Seal between a plastic lid and the slanted metal rim of a robot joint; 6,000 are needed a year.

- The rim is a 150 mm round barrel cut at 19°, with a wall of about 4 mm: an oval 158.6 mm long and 150 mm wide outside.
- The lid's recess above it reaches 81.6 mm from the barrel axis on the high side, 79.5 mm on the low side and 75.2 mm to the sides, measured in the rim's plane.
- Rigid posts fix the gap between rim and lid at 2 mm. Three small screws hold the lid, so the seal must press lightly.
- It keeps out dust and splashing water, and is renewed when the lid has been off.

With the gap fixed at 2 mm by the posts, the seal has to fill it without lifting a lid on three small screws. Soft foam does that: a 3 mm sheet is squeezed by a third, which also takes up unevenness in a cast rim and a moulded lid.

A flat oval ring needs only a steel-rule die. The inner edge is an ellipse of 151.2 × 143 mm that follows the inside of the rim. The outer edge is shifted toward the high side, where the lid's recess is longer. The ring is therefore 3.5 mm wide at the sides, 3 mm at the low end and 5.9 mm at the high end. It stays inside the recess all round, so it locates itself while the lid is put on.

The part in build123d (millimetres):

```python
"""Large lid gasket."""

from dataclasses import dataclass
from math import cos, radians
from build123d import *

@dataclass(frozen=True)
class Size:
    """One size of joint. Its z axis runs from the output to the lid; the side port lies along +x."""

    name: str
    r: float  # barrel
    lip: float  # port axis to the output end
    port: float  # barrel axis to the port's shoulder
    band: float  # width of a seam
    spigot: float  # radius on which two rings couple
    radial: tuple  # coupling screws: thread, count
    rim: tuple  # rear opening: height on the axis, slant
    top: tuple  # lid: height on the axis, tilt, edge radius
    wall: float  # barrel
    gear: tuple  # catalogue size, length, width of the outer ring, width of the cam
    spline: tuple  # radii: teeth, output screws, output ring, gear screws
    bolt: tuple  # thread, gear screws and their length, output screws and their length
    plate: float  # gear end plate
    bearing: tuple  # name, bore, outside, width, inner ring's outside
    shoulder: float  # height of the step that the front bearing lies against
    motor: tuple  # radii of stator and air gap, stack, end winding
    board_z: float
    carrier_r: float
    post_r: float
    lid_posts: tuple
    phases: tuple  # motor leads: plug, diameter
    cooled: bool  # the bridge sheds its heat into shelves of the housing

    ring = property(lambda s: s.r - 1.5)  # outside of the coupling ring
    ring_end = property(lambda s: s.band - SEAM_GAP)
    mouth = property(lambda s: -s.lip)
    gear_r = property(lambda s: s.r - s.wall)
    gear_front = property(lambda s: 5 - s.lip)
    gear_back = property(lambda s: s.gear_front + s.gear[1])
    race_front = property(lambda s: s.gear_back - BRIM - s.gear[2])
    web_z = property(lambda s: s.gear_back + s.plate)
    front_bearing = property(lambda s: s.gear_front + 0.5)
    pilot_end = property(lambda s: s.front_bearing + s.bearing[3])
    cam_z = property(lambda s: s.pilot_end + 1)
    cam_r = property(lambda s: s.bearing[1] / 2 + s.shoulder)  # its seat on the shaft
    spring_z = property(lambda s: s.web_z - PLATE_LIP - SPRING_GAP)
    rear_bearing = property(lambda s: s.spring_z - s.bearing[3])
    stack_z = property(lambda s: s.web_z + 1 + s.motor[3])
    stack_end = property(lambda s: s.stack_z + s.motor[2])
    winding_top = property(lambda s: s.stack_end + s.motor[3])
    sleeve_end = property(lambda s: s.winding_top + WINDING_GAP if s.cooled else s.stack_end + SLEEVE_LIP)
    flange_floor = property(lambda s: -s.lip - 2.5)
    board_r = property(lambda s: s.gear_r - 2)
    board_top = property(lambda s: s.board_z + BOARD)
    plug_r = property(lambda s: s.board_r - 6.5)
    motor_plug = property(lambda s: MOTOR_PLUGS[s.phases[0]])
    lead_r = property(lambda s: s.board_r - 1.5)
    bridge_r = property(lambda s: 0.64 * s.board_r)
    carrier_z = property(lambda s: s.board_top + BOARD_POST)
    brake_z = property(lambda s: s.carrier_z - BRAKE_DROP)
    flats_z = property(lambda s: s.brake_z - CLUTCH / 2 - 1)
    reader_z = property(lambda s: s.carrier_z + CARRIER)
    shaft_end = property(lambda s: s.reader_z + CODE_RING_TOP)
    rear_z = property(lambda s: s.reader_z + REAR_POST[0])
    encoder_z = property(lambda s: s.rear_z - ENCODER_BOSS - ENCODER_HEIGHT)
    tube_end = property(lambda s: s.encoder_z + ENCODER_HUB)
    rim_plane = property(lambda s: Plane(Location((0, 0, s.rim[0]), (0, -s.rim[1], 0))))


LARGE = Size("Large", r=75, lip=82, port=81, band=13, spigot=69, radial=(5, 16), rim=(49, 19), top=(79, 9, 11), wall=4,
             gear=(32, 44, 24, 14), spline=(40.5, 50, 55, 66), bolt=(5, 12, 40, 16, 16), plate=6, bearing=("6005", 25, 47, 12, 32), shoulder=1.75,
             motor=(57.5, 37.5, 32, 6), board_z=25, carrier_r=42, post_r=63, lid_posts=(25, 13, 25), phases=("Heavy motor plug", 3), cooled=True)
SEAM_GAP = 0.5
LID_NOSE = 2
GASKET = 3
GASKET_WIDTH = 3.5
SLEEVE_LIP = 2.5
BRIM, PLATE_LIP, SPRING_GAP = 3, 2, 1.5
BOARD_POST = 15
BOARD = 1.6
CARRIER = 3
STAR = 2
LINING = 1
PRESSURE_PLATE = 1.5
CLUTCH = STAR + 2 * (LINING + PRESSURE_PLATE)
BRAKE_DROP = 5
CODE_RING_TOP = 4.2
ENCODER_HEIGHT = 7
ENCODER_HUB = 6
ENCODER_BOSS = 0.5
REAR_POST = (14, 4, 2.5, 4)
MOTOR_PLUGS = {"Motor plug": ((5.2, 13.5, 15), 3.5, 1.8), "Heavy motor plug": ((8.2, 21.5, 22), 6.5, 2.8)}  # size, pitch, pin hole
WINDING_GAP = 0.7
size = LARGE

stretch = 1 / cos(radians(size.rim[1]))
with BuildPart() as gasket:
    with BuildSketch():
        with Locations(((LID_NOSE / 2 + 0.4) * stretch, 0)):
            Ellipse((size.r + LID_NOSE / 2 - 0.3) * stretch, size.r)
        Ellipse((size.r - GASKET_WIDTH) * stretch, size.r - GASKET_WIDTH, mode=Mode.SUBTRACT)
    extrude(amount=GASKET)

result = gasket.part
```
